Four cables run through the middle of a robot's roll drive, inside a shaft that spins at up to 2,750 rpm. Something that stands still must keep them off it.

- Datum: the outer face of the drive's cover, which has a 19 mm hole on the axis and three M3 threads on a 35 circle.
- Inward from there, the spinning bore is 21 from 9 to 106 deep, then 29 up to 162 deep. Beyond it, a slowly turning hub has a 40 mm bore from 161 to 168.
- Cables: two of 6.6 and two of 5. The thinner pair has 10 mm plugs, already fitted, that must pass one after the other.
- A split rubber insert, 12 long, seals the cables at the outer end. It is 23.4 in diameter when free, and is pressed into a bore of 22.
- The cables twist by 180° each way.
- Dry inside, dusty outside. 300 a year.

The second plug sets the bore: 10 beside a 5 mm cable makes 15, so I take 16. The spinning shaft sets the outside: 18.9 in a 21 bore leaves 1 mm all round, with a 1.45 mm wall.

I turn it from acetal rod. Cables slide on it as they twist, and a light touch on the shaft would harm neither. A mould for 300 a year is not worth having.

The tube is 165 long, so it ends 3 mm beyond the last spinning edge and inside the hub's wide bore. A flange of 42 diameter and 4 thick takes three M3 screws. Outside it a cup of 22 bore and 12 depth holds the rubber insert. A short cone leads from the cup into the tube, so that plugs do not catch on a step. The inner end is chamfered, because the cables bend there.

CAD program (OpenSCAD, mm):

```openscad
// Cable sleeve.

$fn = 180;

eps = 0.01;
LEAD_IN = 0.5;
CLEAR_M3 = 3.4;

SLEEVE_D = 19;
SLEEVE_BORE = 16;
SLEEVE_L = 165;
SLEEVE_FLANGE = 4;
SLEEVE_FLANGE_R = 21;
SLEEVE_MOUTH = 22;  // takes the grommet
SLEEVE_HEAD = 16;
// [radius, height, chamfer]
CABLE_SLEEVE = [
    [SLEEVE_BORE / 2, -SLEEVE_L, LEAD_IN],
    [SLEEVE_D / 2 - 0.05, -SLEEVE_L, LEAD_IN],
    [SLEEVE_D / 2 - 0.05, 0],
    [SLEEVE_FLANGE_R, 0, LEAD_IN],
    [SLEEVE_FLANGE_R, SLEEVE_FLANGE, LEAD_IN],
    [SLEEVE_MOUTH / 2 + 2.5, SLEEVE_FLANGE],
    [SLEEVE_MOUTH / 2 + 2.5, SLEEVE_HEAD, LEAD_IN],
    [SLEEVE_MOUTH / 2, SLEEVE_HEAD, LEAD_IN],
    [SLEEVE_MOUTH / 2, SLEEVE_FLANGE],
    [SLEEVE_BORE / 2, 1]
];
SLEEVE_SCREWS_PCD = 35;
SLEEVE_SCREWS = 3;

function xy(p) = [p[0], p[1]];

// The point a distance d from p on the way to q.
function toward(p, q, d) = xy(p) + (xy(q) - xy(p)) * d / norm(xy(q) - xy(p));

// The points of a turned outline with its chamfers cut.
function chamfered(outline) =
    let (n = len(outline))
    [for (i = [0 : n - 1])
        let (before = outline[(i + n - 1) % n], p = outline[i], after = outline[(i + 1) % n])
        each len(p) == 2 ? [p] : [toward(p, before, p[2]), toward(p, after, p[2])]];

// Revolves an outline of [radius, height] about z.
module turn(outline) {
    rotate_extrude()
        polygon(chamfered(outline));
}

// A screw circle of through holes, from the flange's top face down.
module screw_holes() {
    for (k = [0 : SLEEVE_SCREWS - 1])
        rotate([0, 0, 360 * k / SLEEVE_SCREWS])
            translate([SLEEVE_SCREWS_PCD / 2, 0, -1])
                cylinder(d = CLEAR_M3, h = SLEEVE_FLANGE + 1 + eps);
}

difference() {
    turn(CABLE_SLEEVE);
    screw_holes();
}
```
